In a small disk brake, a motor-driven screw pulls a nut toward a stack of disks. This part passes the force on and lifts off again when the screw reverses. Datum: the face on the disks, z away from them, sizes in mm.

- Disks: 26 across, pressed with up to 120 N.
- A fixed sleeve, 6.3 across, comes through the disks to z = 4. The stack may wear or vary, so up to 2 more must be possible.
- Housing, its axis level: a 15 bore guides this part from z = 3.4 to 7.8; a recess 26.6 across, ending at z = 3.4, leaves room in front of the bore. A keyway 5.5 wide at the top, from z = 1 to 3.4 and reaching 18 from the axis, stops it from turning.
- On the M4 screw sit a washer 10 x 0.5, four disc springs 10 across (2.36 high together when pressed), and a hexagon nut, 10 across flats and 3 thick. The nut must not turn, and backs off by 1.4.
- These pieces go in from the side before the screw does.
- Meltwater gets in and must run out. Twelve a year.

Pressing, guiding and caging are three jobs on one axis, so I make them one piece. Its undercut cage would be awkward to machine; PA12 powder printing forms it directly.

A 26 mm flange, 2.4 mm thick, covers the whole disk face. Its 5 mm key stops rotation. Behind it a 14.7 mm barrel slides in the housing's bore.

Outside the flange the key is 3.8 mm thick. At the flange's 2.4 mm it would reach only 1.4 mm into the keyway, and a stack 2 mm thinner would pull it right out; at 3.8 mm, 0.8 mm still holds at full take-up. Lifted by 0.5 mm, the key reaches z = 4.3. So I ask the housing's designer to run the keyway on from z = 3.4 to 4.8, between 12.5 and 18 mm from the axis. Until that is done the cup doesn't fit: its key would strike the keyway's end with the flange still 0.4 mm inside the disks' space, and a full stack wouldn't go in.

The first 6 mm from the disks is bored and reamed to 6.4 mm for the sleeve. The sleeve fills only 4 mm of that, which leaves the 2 mm of take-up for a thin stack.

Next comes the cage, 6.76 mm long. It is 10.25 mm between flats, so the nut slides but can't turn. One side is open, for loading and for draining. A 1.7 mm end wall closes the cage. When the nut backs off it meets this wall and draws the cup off the disks. Washer, pressed springs, nut and the 1.4 mm of back-off add up to 7.26 mm; in a cage of that length the nut would only just touch the wall, and the lift would be nil. The cage is 0.5 mm shorter, so the nut touches after 0.9 mm and lifts the cup by 0.5 mm. With the springs relaxed to 2.8 mm, the pieces take 6.3 mm, so they still go in.

The part in FreeCAD (millimetres):

```python
"""Thrust cup. Presses the disks and cages the disc springs and the sliding nut. Backed off, the nut meets the cup's end and draws it off the disks."""

import math

import FreeCAD as App
import Part
from FreeCAD import Vector

LEAD_IN = 0.4
REAM_STOCK = 0.05  # seats in the nylon are drawn as they are printed, this much under their reamers
DISKS = 38
DISK_T = 0.8
DISK_D = 26
PACK_HALF = DISKS * DISK_T / 2
SLEEVE_SEAT = 6.4
CUP_D = 14.7
CUP_FLANGE = 2.4
CUP_WEB = 6
CUP_END = 1.7
CUP_LIFT = 0.5  # the nut meets the cup's end this much before its travel ends
CUP_KEY, CUP_KEY_T = 5, 3.8  # thick enough to hold on a stack 2 thinner; the housing's keyway must run on to z = 4.8
CHEEK_SLOT = (15.5, 18.5, 58, 50)  # inner and outer radius, start, sweep
NUT_AF, NUT_L, NUT_PLAY = 10, 3, 0.25
CLAMP_D = 4
CLAMP_PITCH = 0.7
CLAMP_TURN = 720
BELLEVILLES = 4
BELLEVILLE_H = 0.7
BELLEVILLE_SET = 0.11
WASHER = (5, 10, 0.5)  # DIN 988
NUT_Y, NUT_TRAVEL = -(PACK_HALF + CUP_WEB + WASHER[2] + BELLEVILLES * (BELLEVILLE_H - BELLEVILLE_SET)), CLAMP_PITCH * CLAMP_TURN / 360

cage, flats = NUT_L + NUT_TRAVEL - CUP_LIFT - NUT_Y - PACK_HALF - CUP_WEB, NUT_AF + NUT_PLAY
height = CUP_WEB + cage + CUP_END

cup = Part.makeCylinder(DISK_D / 2, CUP_FLANGE)
key = Part.makeBox(CUP_KEY, CHEEK_SLOT[1] - 1, CUP_FLANGE, Vector(-CUP_KEY / 2, 0, 0))
cup = cup.fuse(key).removeSplitter()

# the thick part of the key, outside the flange
key = Part.makeBox(CUP_KEY, CHEEK_SLOT[1] - 1 - DISK_D / 2, CUP_KEY_T, Vector(-CUP_KEY / 2, DISK_D / 2, 0))
cup = cup.fuse(key).removeSplitter()

barrel = Part.makeCylinder(CUP_D / 2, height)
barrel = barrel.makeChamfer(0.6, [e for e in barrel.Edges if e.CenterOfMass.z > height - 0.01])
cup = cup.fuse(barrel).removeSplitter()

cup = cup.cut(Part.makeCylinder((SLEEVE_SEAT - REAM_STOCK) / 2, CUP_WEB))  # deeper than the sleeve reaches, so that a thin pack is still clamped
cup = cup.cut(Part.makeCone(SLEEVE_SEAT / 2 + LEAD_IN, (SLEEVE_SEAT - REAM_STOCK) / 2, LEAD_IN))
cup = cup.cut(Part.makeCylinder(CLAMP_D / 2 + 0.4, height))

# open toward -Y, which faces down in use: filled there, where it also drains
side = flats / 2 * math.tan(math.radians(30))  # half a side of the hexagon
pocket = Part.makePolygon([
    Vector(-flats / 2, -CUP_D, CUP_WEB),
    Vector(flats / 2, -CUP_D, CUP_WEB),
    Vector(flats / 2, side, CUP_WEB),
    Vector(0, 2 * side, CUP_WEB),
    Vector(-flats / 2, side, CUP_WEB),
    Vector(-flats / 2, -CUP_D, CUP_WEB),
])
cup = cup.cut(Part.Face(pocket).extrude(Vector(0, 0, cage)))

result = cup.removeSplitter()
Part.show(result)
```
